A hot-air blower stands upright in a cabinet full of hoses, and a leak above must not get into it. Design its cover; 20 a year.

Heights are measured down from the top of the blower's barrel. The barrel is 60 mm across. Below 92 mm the case is 110 across, and a foot disc of 129 lies at 172 to 175. Air enters through the underside, at 175. The floor is at 255 and can be wet. A 40 mm outlet pipe rises from the barrel's top, with four M4 threads round it on a radius of 25.5; a gasket there is 2.5 thick when squeezed.

Drips and spray from the side must stay off the blower and its intake, yet leave it at least 50 mm of free height above the floor. The rounded corner of the cabinet's aluminium back panel passes 73 mm from the blower's axis. The parts get warm. The cover comes off upward for service.

A round cover without a seam can't leak at a joint, and spinning makes one with only a simple form, which suits 20 a year. I use 1.5 mm aluminium 3003, which is soft enough to spin and doesn't rust or mind the heat.

The skirt is 135 mm outside and 132 inside, so it passes the foot disc with 1.5 mm to spare and keeps 5.5 mm from the back panel. It ends 20 mm below the intake, so spray from the side meets metal first, and still stands 60 mm above the floor for the air.

The hood is 199 mm high, deep for its width. A cone between the small flat roof and the skirt eases the metal's way, and it is spun in two stages with an anneal between. Water also runs off the cone.

The roof has a 41 mm hole for the outlet and four of 4.5 mm for the screws, which press it onto the gasket.

CAD program (OpenSCAD, mm):

```openscad
/* Blower hood. Roof down, as it is spun; z = 0 is the roof's outside, which sits 4 above the barrel's top. Its skirt sheds drips and spray outside the blower and below its intake. */

$fn = 96;
eps = 0.01;

clear_m4 = 4.5;  // clearance hole of an M4 screw

duct_d = 40;
hood_screws = [for (k = [0:3]) 25.5 * [cos(90 * k), sin(90 * k)]];
hood_t = 1.5;
hood_bend_r = 6;
hood_path = [[duct_d / 2 + 0.5, 0], [37, 0], [67.5, 94], [67.5, 199]];

hood_r = hood_path[3][0];
hood_h = hood_path[3][1];


// The space under the hood, run on to the axis and past the rim, and drawn in to the centres of the bends.
module core() {
    past = hood_h + 4 * hood_bend_r;
    offset(delta = -(hood_bend_r + hood_t))
        polygon(concat([[0, 0]], hood_path, [[hood_r, past], [0, past]]));
}


// The section of the sheet, whose outside runs through hood_path.
module section() {
    intersection() {
        difference() {
            offset(r = hood_bend_r + hood_t) core();
            offset(r = hood_bend_r) core();
        }
        translate([hood_path[0][0], -1])
            square([hood_r, hood_h + 1]);
    }
}


module hood() {
    difference() {
        rotate_extrude($fn = 240) section();
        for (at = hood_screws)
            translate([at[0], at[1], -eps])
                cylinder(d = clear_m4, h = hood_t + 2 * eps);
    }
}

hood();
```
